Four fingers of a small robot hand must turn as one on a 4 mm pin, driven by the thumb. Heights count along the pin. The palm's lugs leave room from -44.8 to 19.3. The thumb turns on a parallel axis 21.2 mm away and has 14-to-the-circle teeth, module 1.5, 25° pressure angle, from 8 to 14.5; the fingers turn the opposite way at the same speed, through about 65°. Fingertips hinge on one 2 mm pin, 24 mm out, at heights 17.5, -9.5, -25 and -38.75; each has a 7 mm slot for its hinge. A 1.5 mm thick link passes between the two upper fingers at 2.1 to 3.6. It turns on a fixed pin 8.5 mm from the fingers' axis, in a web of the palm that reaches into the same gap from -1.7 to 1.9 and comes to 4.6 mm from that axis. The servo stalls at 0.44 N m. The parts run dry, indoors, and 20 are needed a year.

One piece keeps the four fingers in step and needs no fastening between them. Teeth of module 1.5 and 6.4 mm hinge tongues call for fine detail, so it is printed in resin, with the fingers pointing up. The 0.5 mm gaps between the three lower fingers then stand upright and wash clean; with the pin upright, the fingers would overhang with no room for supports.

- Five teeth cover the 65° stroke. At stall they carry 0.44 / 0.0105 = 42 N. One tooth may take it all at its tip, 2.9 mm above a root 2.5 mm thick and 6 mm wide: 6 x 42 x 2.9 / (6 x 2.5²) = 19.5 MPa, so the resin should bear 40 MPa or more. Root fillets of 0.57 mm ease the corner.
- The roots sit at 11.5, -9.5, -25 and -38.75. The top finger climbs 6 mm on its way out, which keeps its root inside the lugs.
- Three fingers are 15 mm high and the lowest 11.5. An 8.6 mm barrel joins them and leaves a 6 mm gap for the link.
- The pin bores are 4.25 and 2.2 mm, loose enough to run dry.
- A small post at the top finger's root, flush with its underside, keeps the link from lifting off its pin.

The part in CadQuery (millimetres):

```python
"""Left finger comb."""

import math
import cadquery as cq

MODULE, TEETH, PRESSURE, BACKLASH, GEAR_Z, GEAR_T = 1.5, 14, 25, 0.15, 8, 6
ROOT_FILLET = 0.38 * MODULE
FINGER_T, FINGER_H, LITTLE_H, FINGER_EDGE, FINGER_Z = 14, 15, 11.5, 4, (11.5, -9.5, -25, -38.75)  # parallel, on one knuckle pin
FINGER_OUT = 32
PHALANX = 24
FINGER_RISE = 6  # the first finger climbs to the thumb's height, so that their pads meet
TIP_Z = (FINGER_Z[0] + FINGER_RISE, *FINGER_Z[1:])
FINGERS_TOP, FINGERS_LOW = FINGER_Z[0] + FINGER_H / 2, FINGER_Z[-1] - LITTLE_H / 2
SIDE_PLAY, LUG_T = 0.3, 2.7
KNUCKLE_PIN = (4, FINGERS_TOP - FINGERS_LOW + 2 * SIDE_PLAY + LUG_T + 1, 2.5)
BARREL_R, JOINT_R, TONGUE_R, TONGUE_H = 4.3, 7.2, 3.4, 6.4
PIN_RUN = 2.2


def block(x0, x1, y0, y1, z0, z1):
    """A box between those limits."""
    return cq.Workplane(origin=(x0, y0, z0)).box(x1 - x0, y1 - y0, z1 - z0, centered=False)


def boss(d, z0, z1, x=0, y=0):
    """A cylinder at x, y, from z0 to z1."""
    return cq.Workplane(origin=(x, y, z0)).circle(d / 2).extrude(z1 - z0)


def gear_teeth(angles):
    """The root circle, with an involute tooth at each of those angles."""
    pitch, pressure = MODULE * TEETH / 2, math.radians(PRESSURE)
    base, root, tip = pitch * math.cos(pressure), pitch - 1.25 * MODULE, pitch + MODULE

    def involute(a):
        return math.tan(a) - a

    def half(r):
        return (math.pi * MODULE / 2 - BACKLASH) / (2 * pitch) + involute(pressure) - involute(math.acos(min(base / r, 1)))

    def at(r, s, flank):
        a = s * half(flank)
        return r * math.cos(a), r * math.sin(a)

    radii = [base + (tip - base) * k / 4 for k in range(5)]
    tooth = (
        cq.Workplane(origin=(0, 0, GEAR_Z))
        .moveTo(*at(root - 0.5, 1, base))
        .lineTo(*at(base, 1, base))
        .spline([at(r, 1, r) for r in radii[1:]], includeCurrent=True)
        .lineTo(*at(tip, -1, tip))
        .spline([at(r, -1, r) for r in radii[-2::-1]], includeCurrent=True)
        .lineTo(*at(root - 0.5, -1, base))
        .close()
        .extrude(GEAR_T)
    )
    gear = boss(2 * root, GEAR_Z, GEAR_Z + GEAR_T)
    for angle in angles:
        gear = gear.union(tooth.rotate((0, 0, 0), (0, 0, 1), angle))

    def in_root_corner(edge):
        c = edge.Center()
        return abs(math.hypot(c.x, c.y) - root) < 0.01 and abs(c.y) > 0.01

    return gear.edges("|Z").filter(in_root_corner).fillet(ROOT_FILLET)


def phalanx(high, rise=0):
    joint, round_edge = (0, -PHALANX, rise), FINGER_EDGE - 1
    rows = [(FINGER_T / 2, 0), (PHALANX - JOINT_R, rise), (PHALANX, rise)]  # along, height
    part = (
        cq.Workplane(origin=(0, -PHALANX / 2, -high / 2))
        .slot2D(PHALANX + FINGER_T, FINGER_T, 90)
        .extrude(high)
        .faces("|Z")
        .edges()
        .fillet(round_edge)
    )
    if rise:
        section = cq.Sketch().rect(FINGER_T, high).vertices().fillet(round_edge)
        climb = (
            cq.Workplane("XZ")
            .placeSketch(*[section.moved(cq.Location(cq.Vector(0, z, s))) for s, z in rows])
            .loft(ruled=True)
        )
        part = part.cut(block(-FINGER_T, FINGER_T, -2 * PHALANX, -rows[0][0], -high, high)).union(climb)
    return (
        part.cut(boss(2 * JOINT_R + 0.8, -high, high).translate(joint))
        .cut(block(-FINGER_T, 0, -PHALANX, JOINT_R + 0.4, -high, high).translate(joint))  # the tip folds in here
        .cut(block(0, FINGER_T, -PHALANX, 4, -high, high).translate(joint))
        .union(block(-3, 3, 0, PHALANX / 2, -TONGUE_H / 2, TONGUE_H / 2).translate(joint))
        .union(boss(2 * TONGUE_R, -TONGUE_H / 2, TONGUE_H / 2).translate(joint))
    )


def left_comb():
    """Four first phalanges on one barrel, about the knuckle pin; they point along -y."""
    step = 360 / TEETH
    comb = boss(2 * BARREL_R - 1, FINGERS_LOW, FINGERS_TOP)
    comb = comb.union(boss(2 * BARREL_R, FINGER_Z[-1], FINGER_Z[0]))
    for z, tip_z, high in zip(FINGER_Z, TIP_Z, [FINGER_H] * 3 + [LITTLE_H]):
        comb = comb.union(phalanx(high, tip_z - z).translate((0, 0, z)))
    comb = comb.union(boss(4, FINGER_Z[0] - FINGER_H / 2, FINGER_Z[0], FINGER_T / 2 - 2.1, -4.5))  # keeps the link on its pin when the hand is shut
    gear = gear_teeth([180 - FINGER_OUT + k * step for k in range(-1, 4)]).cut(
        block(-1, 15, -15, 15, 0, 20).rotate((0, 0, 0), (0, 0, 1), -FINGER_OUT + 18)
    )
    return (
        comb.union(gear)
        .cut(boss(KNUCKLE_PIN[0] + 0.25, FINGERS_LOW, FINGERS_TOP))
        .cut(boss(PIN_RUN, FINGERS_LOW, FINGERS_TOP + FINGER_RISE, 0, -PHALANX))
    )


result = left_comb()
```
